Bottom half of a folding quadcopter's hollow arm; it turns on the body. Datum: pivot at x 0, rotor at x 15, z up from the ground; mm.
- Body: 3.4 post, met by a boss from above; flat rim at z 12.6, 3.35 to 4.9 from the pivot, with 45° V notches 0.35 deep at both ends of a 121° fold (front left arm: 110°). Ceiling z 19.2.
- Hold in both notches against 2 mN·m; release below 1 N at the rotor; 500 folds.
- Top half: meets at z 16; beam 5.4 wide, pod 7.8 across; 4.9 hole through its roof at the pivot. Its lug, 2.8 wide, reaches 4.25 from the rotor axis, top z 17.45; the tongue under it, 3.25 to 3.9 from that axis and 39° to each side, goes down to z 14.9.
- Motor: 6.0 can, lower end z 8. Two 0.5 leads go from there to a ring groove below the pivot, radius 2.9, and must survive folding.
- Foot: 2.4 stem, shoulder z 3.2.
- 10 N sideways at the rotor against stops.
- 400,000 yearly; no added pieces.

With no added pieces allowed, bearing, click and latch must all be moulded in. That calls for a plastic that springs and fills thin walls, so it is PA6, injection moulded.

The bearing is a sleeve 6.4 mm long with a 3.55 bore. The click is a leaf in the beam's floor, 6.65 long, thinning from 1.1 to 0.6. Its tooth, 6.3 from the root, is lifted 0.45 on the rim: 1.5tδ/L² gives at most 1.9 % strain. In a notch it stays lifted by 0.2 and takes up the play. Holding torque and 500 folds need testing, as damp nylon softens.

A loop with 0.62 mm legs snaps over the lug by 0.3. The pod's rim is cut down behind it, so the legs can bend.

The leads turn below a ledge 0.2 under the can, rise in a duct and circle the sleeve. They leave by a slot spanning 145°, while the fold rolls their loop by only half of 121°.

CAD program (CadQuery, mm):

```python
"""Arm lower."""

import math
import cadquery as cq

ARM_WALL, SIDE_WALL = 0.9, 0.7
DRAFT = 1
ARM = 15
CAP_Z = 19.2
BARREL_R, BARREL_BLEND = 4.05, 0.8
POST_BORE = 3.55
SLEEVE_D = 4.9
LOBE_TOP = 12.6
LEAD_SLOT = (45, 190)  # the leads' loop rolls half the fold in this slot of the barrel's floor
LEAF_ROOT, LEAF_TIP, LEAF_W, LEAF_GAP = 10.1, 3.45, 2.9, 0.55  # the detent's leaf, in the floor of the beam
LEAF_ROOT_T, LEAF_TIP_T, LEAF_KNEE, LEAF_TIP_W = 1.1, 0.6, 5.8, 1.8  # it thins from root to knee, and narrows from there on
TOOTH_L, TOOTH_LAND, TOOTH_R, FLANK, LIFT = 0.7, 0.5, 0.3, 45, 0.45  # its tooth rises LIFT onto the lobe's rim
BEAM_W, BEAM_Z, SPLIT_Z, BEAM_TOP = 5.4, 12.7, 16, CAP_Z
POD_R = 3.9
POD_END_R = 3.8
POD_WAIST_Z, POD_NOSE_R, POD_Z = 8, 2.85, 3.2
LUG_W, LUG_R, LUG_TOP, LATCH_PLAY, CATCH = 2.8, 4.25, 17.45, 0.1, 0.3
LOOP_W, LOOP_R, LOOP_T, LOOP_Z, LOOP_KNEE, LOOP_TOP = 5.2, 4.8, 0.62, 14, 14.8, 18.6
LOOP_GAP = LUG_W + 2 * LATCH_PLAY  # between its legs
NOTCH_Z, NOTCH_ANGLE = LOOP_KNEE, 40  # behind the loop the pod's rim steps down, so that the loop's legs can spring
DUCT_W, DUCT_R, DUCT_Z = 3, 4.9, 5.9
STEM_D = 2.4
MOTOR_D = 6
SEAT_R = MOTOR_D / 2 + 0.03
LEDGE_PLAY = 0.2  # under the can, so that the latch always closes


def cone(bottom_r, top_r, z0, z1, at=(0, 0)):
    return cq.Workplane(obj=cq.Solid.makeCone(bottom_r, top_r, z1 - z0, cq.Vector(*at, z0)))


def oblong(x0, x1, y0, y1, z0, z1, angle=0):
    """A block drawn from height z0 to z1, narrowing toward z1."""
    return (
        cq.Workplane("XY", origin=((x0 + x1) / 2, (y0 + y1) / 2, z0))
        .rect(x1 - x0, y1 - y0)
        .extrude(z1 - z0, taper=angle)
    )


def sector(inner, outer, start, end, z0, z1):
    def at(radius, angle):
        return radius * math.cos(math.radians(angle)), radius * math.sin(math.radians(angle))

    middle = (start + end) / 2
    return (
        cq.Workplane("XY", origin=(0, 0, z0))
        .moveTo(*at(inner, start))
        .lineTo(*at(outer, start))
        .threePointArc(at(outer, middle), at(outer, end))
        .lineTo(*at(inner, end))
        .threePointArc(at(inner, middle), at(inner, start))
        .close()
        .extrude(z1 - z0)
    )


def turned(points):
    """The profile of (radius, height) points, revolved about z."""
    return cq.Workplane("XZ").polyline(points).close().revolve(360, (0, 0, 0), (0, 1, 0))


def wedge(start, length, tip, top, land=TOOTH_LAND):
    """The detent's tooth, along x."""
    spread = (top - tip) / math.tan(math.radians(FLANK))
    return (
        cq.Workplane("YZ", origin=(start, 0, 0))
        .polyline([(-land / 2, tip), (land / 2, tip), (land / 2 + spread, top), (-land / 2 - spread, top)])
        .close()
        .extrude(length)
        .edges("|X and <Z")
        .fillet(TOOTH_R)
    )


def beam_prism(inset, length, z):
    """Barrel and beam, blended where they meet, from the split down to z, narrowing toward z."""
    draw = (SPLIT_Z - z) * math.tan(math.radians(DRAFT))
    radius, side, blend = BARREL_R - inset, BEAM_W / 2 - inset, BARREL_BLEND + inset
    # the blends' centres are the same at every inset
    blend_y = BEAM_W / 2 + BARREL_BLEND
    blend_x = math.sqrt((BARREL_R + BARREL_BLEND) ** 2 - blend_y**2)
    throat = (
        cq.Workplane("XY", origin=(0, 0, z))
        .polyline([(0, 0), (blend_x, -blend_y), (blend_x, blend_y)])
        .close()
        .extrude(SPLIT_Z - z)
    )
    barrel = cone(radius - draw, radius, z, SPLIT_Z).cut(throat)
    for y in (-blend_y, blend_y):
        throat = throat.cut(cone(blend + draw, blend, z, SPLIT_Z, (blend_x, y)))
    beam = oblong(-length, length, -side, side, SPLIT_Z, z, DRAFT).intersect(
        oblong(blend_x, length + 1, -BEAM_W, BEAM_W, z, SPLIT_Z)
    )
    return barrel.union(throat).union(beam)


def latch_loop():
    """Two legs that stand off the pod, and a bar whose inner edge catches over the lug."""
    bar_z, leg_r = LUG_TOP + LATCH_PLAY, LOOP_R - LOOP_T
    section = (
        cq.Sketch()
        .polygon([(3.5, LOOP_Z), (POD_R - 0.05, LOOP_Z), (LOOP_R, LOOP_KNEE), (LOOP_R, LOOP_TOP), (leg_r, LOOP_TOP),
                  (leg_r, NOTCH_Z), (3.5, NOTCH_Z), (3.5, LOOP_Z)])
        .vertices(cq.selectors.NearestToPointSelector((leg_r, NOTCH_Z, 0)))
        .fillet(0.25)
        .reset()
        .vertices(">X")
        .fillet(0.25)
        .reset()
    )
    collar = cq.Workplane("XZ").placeSketch(section).revolve(360, (0, 0, 0), (0, 1, 0))
    catch = turned([(LUG_R - CATCH, bar_z), (leg_r + 0.1, bar_z), (leg_r + 0.1, LOOP_TOP - 0.1), (LUG_R - CATCH, bar_z + 0.4)])
    catch = catch.intersect(oblong(0, LOOP_R, -LOOP_GAP / 2, LOOP_GAP / 2, bar_z, LOOP_TOP))
    return (
        oblong(0, LOOP_R + 1, -LOOP_W / 2, LOOP_W / 2, LOOP_Z - 1, LOOP_TOP)
        .edges("|X and >Z")
        .fillet(0.9)
        .cut(oblong(0, LOOP_R + 1, -LOOP_GAP / 2, LOOP_GAP / 2, LOOP_Z - 1, bar_z))
        .intersect(collar)
        .union(catch)
    )


def pivot_sleeve():
    """The arm's bearing, in one piece from floor to roof."""
    top = BEAM_TOP - 0.1
    return cone(SLEEVE_D / 2, SLEEVE_D / 2 - (top - BEAM_Z) * math.tan(math.radians(0.5)), BEAM_Z, top)


def leaf_prism(top, gap=0):
    """The detent's leaf; with a gap, its opening, beside whose narrow end the floor backs the walls at the stops."""
    side = [(LEAF_TIP - gap, LEAF_TIP_W / 2 + gap), (LEAF_KNEE, LEAF_W / 2 + gap), (LEAF_ROOT, LEAF_W / 2 + gap)]
    prism = (
        cq.Workplane("XY", origin=(0, 0, BEAM_Z))
        .polyline([(x, -y) for x, y in side] + side[::-1])
        .close()
        .extrude(top - BEAM_Z)
    )
    if gap:
        prism = prism.edges("|Z and <X").fillet(gap)
    return prism


floor, ledge, inside = BEAM_Z + ARM_WALL, POD_WAIST_Z - LEDGE_PLAY, BEAM_W / 2 - SIDE_WALL

pod = (
    turned([(0, POD_Z), (POD_NOSE_R, POD_Z), (POD_END_R, POD_WAIST_Z), (POD_R, SPLIT_Z), (0, SPLIT_Z)])
    .faces("<Z")
    .edges()
    .fillet(0.9)
    .cut(sector(2, LOOP_R, -NOTCH_ANGLE, NOTCH_ANGLE, SPLIT_Z, NOTCH_Z))
    .union(latch_loop())
)

duct = (
    oblong(-DUCT_R, -2, -DUCT_W / 2, DUCT_W / 2, BEAM_Z, DUCT_Z, DRAFT)
    .faces("<X")
    .edges("not >Z")
    .fillet(0.6)
)

# in a knock the motor lands on the ledge; its leads turn below it
bore = turned([(0, POD_Z), (STEM_D / 2, POD_Z), (STEM_D / 2, POD_Z + ARM_WALL), (2.1, POD_Z + ARM_WALL), (2.6, ledge),
               (SEAT_R, ledge), (SEAT_R + 0.07, SPLIT_Z - 0.3), (SEAT_R + 0.22, SPLIT_Z), (0, SPLIT_Z)])

groove = (
    oblong(ARM_WALL - DUCT_R - 0.1, 0, -0.7, 0.7, SPLIT_Z, DUCT_Z + 0.6, 0.6)
    .faces("<Z")
    .edges("<X")
    .fillet(1.3)
)

# it tapers, so that it bends evenly
leaf = (
    cq.Workplane("XZ")
    .polyline([(LEAF_TIP, BEAM_Z), (ARM - 3, BEAM_Z), (ARM - 3, BEAM_Z + LEAF_ROOT_T), (LEAF_ROOT, BEAM_Z + LEAF_ROOT_T),
               (LEAF_KNEE, BEAM_Z + LEAF_TIP_T), (LEAF_TIP, BEAM_Z + LEAF_TIP_T)])
    .close()
    .extrude(inside + 0.1, both=True)
)

slit = leaf_prism(SPLIT_Z, LEAF_GAP).cut(leaf_prism(SPLIT_Z)).edges("|Z and >X").fillet(0.25)

# the floor with its leaf and openings, wider than the room that it closes
plate = (
    oblong(-BARREL_R - 1, ARM - 3, -BARREL_R - 1, BARREL_R + 1, BEAM_Z, floor)
    .cut(leaf_prism(floor))
    .union(leaf)
    .cut(slit)
    .cut(sector(2, BARREL_R, *LEAD_SLOT, BEAM_Z, floor))
)
room = beam_prism(SIDE_WALL, ARM - POD_R + 0.2, BEAM_Z).cut(plate)

post_bore = cq.Workplane("XY", origin=(0, 0, BEAM_Z)).circle(POST_BORE / 2).extrude(BEAM_TOP - BEAM_Z)
lead_in = cone(POST_BORE / 2 + 0.2, POST_BORE / 2, BEAM_Z, BEAM_Z + 0.2)

lower = (
    beam_prism(0, ARM, BEAM_Z)
    .cut(room)
    .union(wedge(LEAF_TIP, TOOTH_L, LOBE_TOP - LIFT, BEAM_Z))
    .union(pivot_sleeve())
    .cut(post_bore)
    .cut(lead_in)
    .union(pod.translate((ARM, 0, 0)))
    .union(duct.translate((ARM, 0, 0)))
    .cut(bore.translate((ARM, 0, 0)))
    .cut(groove.translate((ARM, 0, 0)))
)

result = lower
```
